The charging socket and main switch of a robot vacuum cleaner need a common mount behind a window in its round case. On the chassis stand two posts with upright slots, 2.2 mm wide and 42.3 mm apart from bottom to bottom at their foot, both growing by 0.5 mm toward the top, open at the top 38 mm above the floor and closed by a ledge at 15 mm; the window in front is 36 mm wide at its top and 37.8 mm at its foot, and spans 27 to 44 mm above the floor, with the case's outer face about 6 mm ahead of the slots, and the upper case closes over everything last. The socket has an M8 thread and a 13 mm nut, the rocker switch snaps into a 13.5 by 8.5 mm cut-out in a 2 mm wall, and a hand pushes the plug with 40 N and pulls with 25 N. Yearly need: 50,000.

Pushing and pulling the plug is the real load, so the panel is held by its edges rather than by screws. It is a 2 mm ABS plate, 42 mm wide, that drops into the slots and stands on the ledge. The upper case then keeps it from rising.

The socket's axis is 35.5 mm up, below the tops of the posts, so the push goes into the slots and doesn't tip the plate over them.

A frame 5 mm deep stands forward from the plate and fills the window with 0.2 mm to spare at the top, and more at the sides lower down. It hides the gap behind the case wall, and its long sides stiffen the plate across the two holes.

Socket and switch are 16.5 mm apart, which leaves room for the nut beside the switch body. All features face the mould's opening direction, so no slides are needed.

CAD program (build123d, mm):

```python
"""Port panel. Carries the main switch and the charging jack. The plate's front face lies on z = 0, y is up, and y = 0 is the axis of jack and switch, 35.5 mm above the floor."""

import math
from build123d import *

THIN = 2  # the plate
DRAFT = 1
PORT_W = 36
PORT_Z = 35.5
PORT_TOP_Z = 44
PORT_FOOT_Z = 15
JACK_X = 9.5
ROCKER_X = -7
SUBTRACT = Mode.SUBTRACT


def tan(degrees):
    return math.tan(math.radians(degrees))


def contour(*corners):
    """A face within corners (x, y), or (x, y, radius) where the corner is round."""
    points, runs = [Vector(c[0], c[1]) for c in corners], []
    for k, corner in enumerate(corners):
        p, r = points[k], corner[2] if len(corner) > 2 else 0
        a, b = (points[k - 1] - p).normalized(), (points[(k + 1) % len(points)] - p).normalized()
        half = math.radians(a.get_angle(b)) / 2
        runs.append((p + a * (r / math.tan(half)), p + (a + b).normalized() * (r / math.sin(half) - r), p + b * (r / math.tan(half))) if r else (p,))
    edges = []
    for run, following in zip(runs, runs[1:] + runs[:1]):
        if len(run) > 1:
            edges.append(Edge.make_three_point_arc(*run))
        if (following[0] - run[-1]).length > 1e-6:
            edges.append(Edge.make_line(run[-1], following[0]))
    face = Face(Wire(edges))
    return face if face.normal_at().Z > 0 else -face


def oblong(x0, x1, y0, y1, r=0):
    return contour((x0, y0, r), (x1, y0, r), (x1, y1, r), (x0, y1, r))


def centred(w, l, r=0, at=(0, 0)):
    return oblong(at[0] - w / 2, at[0] + w / 2, at[1] - l / 2, at[1] + l / 2, r)


def tapered(face, z0, z1, draft=DRAFT):
    """A drafted extrusion: the face lies at z0 and shrinks toward z1."""
    solid = Solid.extrude_taper(face, (0, 0, abs(z1 - z0)), draft) if draft else Solid.extrude(face, (0, 0, abs(z1 - z0)))
    return (solid if z1 > z0 else solid.mirror(Plane.XY)).translate((0, 0, z0))


def slab(face, z0, z1):
    return Solid.extrude(face, (0, 0, abs(z1 - z0))).translate((0, 0, min(z0, z1)))


def peg(at, d, z0, z1, draft=DRAFT):
    """A round boss or cored hole, d across at its tip z1, which grows toward its root z0."""
    base, h = Plane((at[0], at[1], z0), z_dir=(0, 0, 1 if z1 > z0 else -1)), abs(z1 - z0)
    return Solid.make_cone(d / 2 + h * tan(draft), d / 2, h, base) if draft else Solid.make_cylinder(d / 2, h, base)


def hole(at, d, z0, z1):
    return peg(at, d, z0, z1, 0)


high = PORT_TOP_Z - PORT_Z - 0.2
with BuildPart() as panel:
    add(slab(oblong(-PORT_W / 2 - 3, PORT_W / 2 + 3, PORT_FOOT_Z - PORT_Z, high + 2, 0.8), -THIN, 0))
    add(tapered(centred(PORT_W - 0.4, 2 * high, 1.5), 0, 5) - tapered(centred(PORT_W - 3, 2 * high - 2.6, 0.5), 5, 0))
    add([hole((JACK_X, 0), 8.2, -THIN, 0), slab(centred(13.5, 8.5, 0, (ROCKER_X, 0)), -THIN, 0)], mode=SUBTRACT)  # M8 jack; the rocker's standard cut-out

result = panel.part
```
